A cat toy car needs a tyre for its right driven wheel. Measure z outward along the axle from the car's middle, in mm. The axle is 18 above the floor.

The hub is 30.4 across at z 22.6 and domes down to 13.6 across at z 29.7. From there its plain centre runs on to z 32.5 and stays visible. Its rim has six notches, 3 wide, 2.2 long and 1 deep, starting at z 22.6.

A loose disc closes the hub's inner side. Its rim, 24.8 across, lies at z 22.6, and nothing else holds it in; its raised face, 22.8 across, must show. The tyre is fitted by hand, after the disc.

The wheel passes up to 3.9 mN m and carries 21.5 N when a cat stands on the car. It runs on hard floors and rugs, and gets bitten. Yearly need: 200,000.

Two things decide the material: grip on smooth floors, and a lip that must pass over the hub. The lip holds the disc by its rim, so its opening is 23 mm, and it stretches to 30.4 mm on fitting, or by 32%. Silicone takes that easily and springs back. It is compression moulded.

The axle's height fixes the outside at 36 mm, which leaves 2.8 mm of rubber on the hub. The outside domes in step with the hub and ends level with the edge of the visible centre at z = 32.5.

Six lugs fill the hub's notches, so the torque doesn't rely on friction: 3.9 mN m at a radius of 14.7 mm is under 0.3 N over all six.

Eighteen swept flutes, 0.5 mm deep, mark the dome. They fade out before z = 23.2, so the line that touches a hard floor, at z = 22.6, stays smooth and round.

The part in build123d (millimetres):

```python
"""Right tyre."""

from functools import cache
from math import cos, hypot, pi, radians, sin
from build123d import *

WIDTH = 67
WHEEL_R = 18
TYRE_IN, TYRE_CROWN, TYRE_OUT = 21, 22.6, 32.5  # distances from the car's middle
CAP_R, TYRE_LIP_R = 6.8, 11.5
DOME_DEPTH, DOME_FULL = 11.1, 1.76  # the tyre's face is a superellipse of this depth and power
FLUTES, FLUTE_DEPTH, FLUTE_TWIST = 18, 0.5, 4  # the flutes wind by so many degrees a millimetre
FLUTE_FROM, FLUTE_TO = 23.2, 31.8  # they fade out at both ends
TYRE_T = 2.8
HUB_KEYS = 6
LUG_W = 3
LUG_H = 2.2
UP = (Align.CENTER, Align.CENTER, Align.MIN)


def polar(radius, angle):
    return radius * cos(radians(angle)), radius * sin(radians(angle))


def dome_radius(z, depth=0):
    """The radius of the tyre's face at z, or of the surface that lies depth under it."""
    return (WHEEL_R - depth) * (1 - ((z - TYRE_CROWN) / (DOME_DEPTH - depth)) ** DOME_FULL) ** (1 / DOME_FULL)


def dome_line(depth, radius):
    """Points of that surface from the crown in to a radius."""
    top = TYRE_CROWN + (DOME_DEPTH - depth) * (1 - (radius / (WHEEL_R - depth)) ** DOME_FULL) ** (1 / DOME_FULL)
    return [(dome_radius(z, depth), z) for z in (TYRE_CROWN + (top - TYRE_CROWN) * k / 5 for k in range(6))]


def hub_outside():
    """The hub's outer shape: the dome that carries the tyre, and the white centre."""
    line = dome_line(TYRE_T, CAP_R)
    with BuildPart() as dome:
        with BuildSketch(Plane.XZ):
            with BuildLine():
                Spline(*line)
                Line(line[-1], (CAP_R, TYRE_OUT))
                RadiusArc((CAP_R, TYRE_OUT), (0, WIDTH / 2), -(CAP_R ** 2 / (WIDTH - 2 * TYRE_OUT) + WIDTH / 4 - TYRE_OUT / 2))
                Polyline((0, WIDTH / 2), (0, TYRE_CROWN), line[0])
            make_face()
        revolve(axis=Axis.Z)
    return dome.part


def hub_keys():
    """The notches in the hub's rim, which the tyre's lugs fill."""
    with BuildPart() as keys:
        with BuildSketch(Plane.XY.offset(TYRE_CROWN)):
            with PolarLocations(WHEEL_R - TYRE_T, HUB_KEYS, 180 / HUB_KEYS):
                Rectangle(2, LUG_W)
        extrude(amount=LUG_H, taper=2)
    return keys.part


@cache
def tyre_outside():
    """The left tyre's outer shape: a round shoulder, then a dome with swept flutes that fade out at both ends."""
    shoulder = TYRE_CROWN - TYRE_IN
    rings = [(WHEEL_R - shoulder * (1 - cos(radians(a))), TYRE_CROWN - shoulder * sin(radians(a)), 0) for a in (90, 60, 30)]
    for k in range(15):
        z = TYRE_CROWN + (TYRE_OUT - TYRE_CROWN) * sin(radians(4 * k)) / sin(radians(56))
        lean = hypot(1, (dome_radius(z + 0.05) - dome_radius(z)) / 0.05)
        fade = sin(pi * min(max((z - FLUTE_FROM) / (FLUTE_TO - FLUTE_FROM), 0), 1)) ** 2
        rings.append((dome_radius(z), z, FLUTE_DEPTH * fade * lean))
    with BuildPart() as dome:
        for radius, z, depth in rings:
            angles = [60 * k / FLUTES for k in range(6 * FLUTES)]
            waves = [(1 - sin(radians(FLUTES * (angle - FLUTE_TWIST * (TYRE_OUT - z))))) / 2 for angle in angles]
            with BuildSketch(Plane.XY.offset(z)):
                with BuildLine():
                    Spline(*[polar(radius - depth * wave, angle) for angle, wave in zip(angles, waves)], periodic=True)
                make_face()
        loft()
    return dome.part


def tyre_room():
    """What the tyre's core forms: the hub's place, less the lugs, and the opening in the lip."""
    with BuildPart() as room:
        add(hub_outside())
        add(hub_keys(), mode=Mode.SUBTRACT)
        with Locations((0, 0, TYRE_IN)):
            Cylinder(TYRE_LIP_R, TYRE_CROWN - TYRE_IN, align=UP)
    return room.part


def make_left_tyre():
    with BuildPart() as tyre:
        add(tyre_outside())
        add(tyre_room(), mode=Mode.SUBTRACT)
    return tyre.part


with BuildPart() as tyre:
    add(mirror(make_left_tyre(), Plane.XZ, mode=Mode.PRIVATE))

result = tyre.part
```
